Each half of a carton gripper hangs its suction cups from one of these and shares one vacuum between them. Take the centre of the piece as origin, x lengthwise.

It has to hold 33 bellows cups, Ø35, with M8 stems 8 mm long, pointing down. A flat lid with a gasket closes it from above. The lid has a Ø14 suction port at x -90, y 44, and four M4x12 countersunk screws at x ±90, y ±59 through its 4 mm. Four M6 socket screws come up from below at x ±162, y ±22 and hold the lot to two beams. The other half hangs alongside, so stay within 420 x 140 mm.

Vacuum is 50 kPa, with up to 72 l/min leaking in; cartons weigh up to 68 kg over both halves. Hands touch it. Two per robot, 400 a year.

Thirty-three threads over one set of connected channels are simplest in a single plate, so I mill it from 20 mm 6061-T6, 400 x 134 mm.

The cups stand in three rows of eleven at 36 mm pitch, 1 mm apart. The rows are 44 mm apart, which leaves room for the M6 heads: at x ±162 each lies midway between four cups, 28 mm from their centres. The heads are also sunk by 2.5 mm.

From above, a channel 14 mm wide and 10 deep runs over each row. A fourth crosses them at x -90, under the suction port, so every cup is reached. The remaining 10 mm floor takes the full M8 stem. Between the outer channels and the lid's M4 threads some 6 mm of land remains for the gasket.

The outline is chamfered 0.4 mm on both sides, and the powder coat is kept off the threads.

The part in build123d (millimetres):

```python
"""Manifold. x and y start at its centre, z at its underside, from which the cups hang."""

import math
from collections import namedtuple
from build123d import *

STOCK = 3
PITCH = {3: 0.5, 4: 0.7, 5: 0.8, 6: 1, 8: 1.25, 10: 1.5, 12: 1.75, 16: 2, 20: 2.5}
CORE = {3: 2.5, 4: 3.3, 5: 4.2, 6: 5, 8: 6.8, 10: 8.5, 12: 10.2, 16: 14}
CLEAR = {3: 3.4, 4: 4.5, 5: 5.5, 6: 6.6, 8: 9, 10: 11, 12: 13.5, 16: 17.5, 20: 22}
HEAD = {3: 5.5, 4: 7, 5: 8.5, 6: 10, 8: 13, 10: 16, 12: 18, 16: 24}          # ISO 4762
EDGE_BREAK = 0.4
GRIP = (400, 280)
MANIFOLD_W = 134
MANIFOLD_T = 20
MANIFOLD_SCREWS, MANIFOLD_SINK = [(a * 162, b * 22) for a in (1, -1) for b in (1, -1)], 2.5
LID_SCREWS = [(x, y) for x in (-90, 90) for y in (-59, 59)]
CUP_PITCH = 36
CUP_ROWS = (-44, 0, 44)
CUP_COUNT = 11
CHANNEL_W, CHANNEL_DEPTH, PORT_AT = 14, 10, (-90, CUP_ROWS[-1])
PZ = (0, 0, 1)
NZ = (0, 0, -1)


def up(z, x=0, y=0, turn=0):
    return Plane((x, y, z), polar(1, turn), (0, 0, 1))


def down(z, x=0, y=0, turn=0):
    return Plane((x, y, z), polar(1, turn), (0, 0, -1))


def polar(radius, angle):
    return radius * math.cos(math.radians(angle)), radius * math.sin(math.radians(angle))


def spots(at, points):
    return [at.location * Pos(*p) for p in points]


def turned(profile, at=Plane.XY):
    """The solid that a profile of (radius, z) sweeps about the normal of at."""
    return at.location * Solid.revolve(Face(Wire.make_polygon([(r, 0, z) for r, z in profile])), 360, Axis.Z)


def oblong(width, height, corner):
    face = Face.make_rect(width, height)
    return face.fillet_2d(corner, face.vertices())


def stadium(length, d):
    """A slot from the origin along x."""
    r = d / 2
    return Face(Wire([Edge.make_line((0, -r), (length, -r)), Edge.make_three_point_arc((length, -r), (length + r, 0), (length, r)),
                      Edge.make_line((length, r), (0, r)), Edge.make_three_point_arc((0, r), (-r, 0), (0, -r))]))


Seat = namedtuple("Seat", "name at d depth lead above island", defaults=(0, 0, STOCK + 1, 0))
Slot = namedtuple("Slot", "name at length d depth above", defaults=(STOCK + 1,))
Holes = namedtuple("Holes", "name at points d depth kind thread above pitch point", defaults=("drill", 0, 0, 0, 140))


def tapped(name, at, points, size, grip, above=0):
    """Blind threads for screws that go in by grip."""
    thread = grip + 2 * PITCH[size]
    return Holes(name, at, points, size, thread + 2 * PITCH[size], "tap", thread, above)


def tapped_through(name, at, points, size, thick, fine=0):
    pitch = fine or PITCH[size]
    return Holes(name, at, points, size, thick + 4 * pitch, "tap", thick + 2.5 * pitch, 0, fine)


def drill_for(f):
    return (f.d - f.pitch if f.pitch else CORE[f.d]) if f.kind == "tap" else round(f.d - (0.2 if f.d <= 13 else 0.5), 1) if f.kind == "ream" else f.d


def cutters(feature):
    """The solids that a machined feature takes away."""
    f = feature
    if isinstance(f, Slot):
        return [f.at.location * Solid.extrude(stadium(f.length, f.d).moved(Pos(0, 0, -f.depth)), (0, 0, f.depth + f.above))]
    r, top = f.d / 2, f.above + 0.01
    if isinstance(f, Seat) and f.island:
        inner = [(f.island / 2, -f.depth), (f.island / 2, -f.lead), (f.island / 2 - f.lead, 0), (f.island / 2 - f.lead, top)]
        return [turned([*inner, (r, top), (r, -f.depth)], f.at)]
    if isinstance(f, Seat):
        wall = [(r, -f.lead), (r + f.lead, 0), (r + f.lead, top)] if f.lead else [(r, top)]
        return [turned([(0, top), (0, -f.depth), (r, -f.depth), *wall], f.at)]
    tip = drill_for(f) / 2
    point = 0 if f.kind == "spot" else tip / math.tan(math.radians(f.point / 2))
    wall = {"tap": [(tip, -f.thread), (r, -f.thread), (r, top)], "ream": [(r, -f.depth), (r, top)], "sink": [(r, r - f.thread / 2), (f.thread / 2, 0), (f.thread / 2, top)]}.get(f.kind, [(r, top)])
    hole = turned([(0, top), (0, -f.depth - point), (tip, -f.depth), *wall])
    return [hole.moved(spot) for spot in spots(f.at, f.points)]


def machined(blank, features):
    with BuildPart(mode=Mode.PRIVATE) as part:
        add(blank)
        for feature in features:
            add(cutters(feature), mode=Mode.SUBTRACT)
    return part.part


def outlines(face):
    """Its outline and its slots, without the round holes."""
    return [face.outer_wire(), *(wire for wire in face.inner_wires() if len(wire.edges()) > 1)]


CUP_SPAN = CUP_PITCH * (CUP_COUNT - 1)
CUPS = [(k * CUP_PITCH - CUP_SPAN / 2, y) for y in CUP_ROWS for k in range(CUP_COUNT)]
CHANNELS = [*((up(MANIFOLD_T, -CUP_SPAN / 2, y), CUP_SPAN) for y in CUP_ROWS), (up(MANIFOLD_T, PORT_AT[0], CUP_ROWS[0], 90), CUP_ROWS[-1] - CUP_ROWS[0])]


def manifold_features():
    top, under = up(MANIFOLD_T), down(0)
    return [
        *(Slot("vacuum channel", at, length, CHANNEL_W, CHANNEL_DEPTH, 0) for at, length in CHANNELS),
        tapped("lid", top, LID_SCREWS, 4, 7.5),
        Holes("seats of the screws", under, MANIFOLD_SCREWS, HEAD[6] + 1, MANIFOLD_SINK, "spot"),
        Holes("screw holes", under.offset(-MANIFOLD_SINK), MANIFOLD_SCREWS, CLEAR[6], MANIFOLD_T - MANIFOLD_SINK + 1),
        tapped_through("cups", under, CUPS, 8, MANIFOLD_T - CHANNEL_DEPTH),
    ]


def manifold_outline():
    return oblong(GRIP[0], MANIFOLD_W, 3)


flat = manifold_outline()
thickness = MANIFOLD_T
features = manifold_features()
sides = (PZ, NZ)

with BuildPart(mode=Mode.PRIVATE) as part:
    extrude(flat, thickness, (0, 0, 1))
    chamfer([edge for side in sides for wire in outlines(part.faces().sort_by(Axis((0, 0, 0), side))[-1]) for edge in wire.edges()], EDGE_BREAK)

result = machined(part.part, features)
```
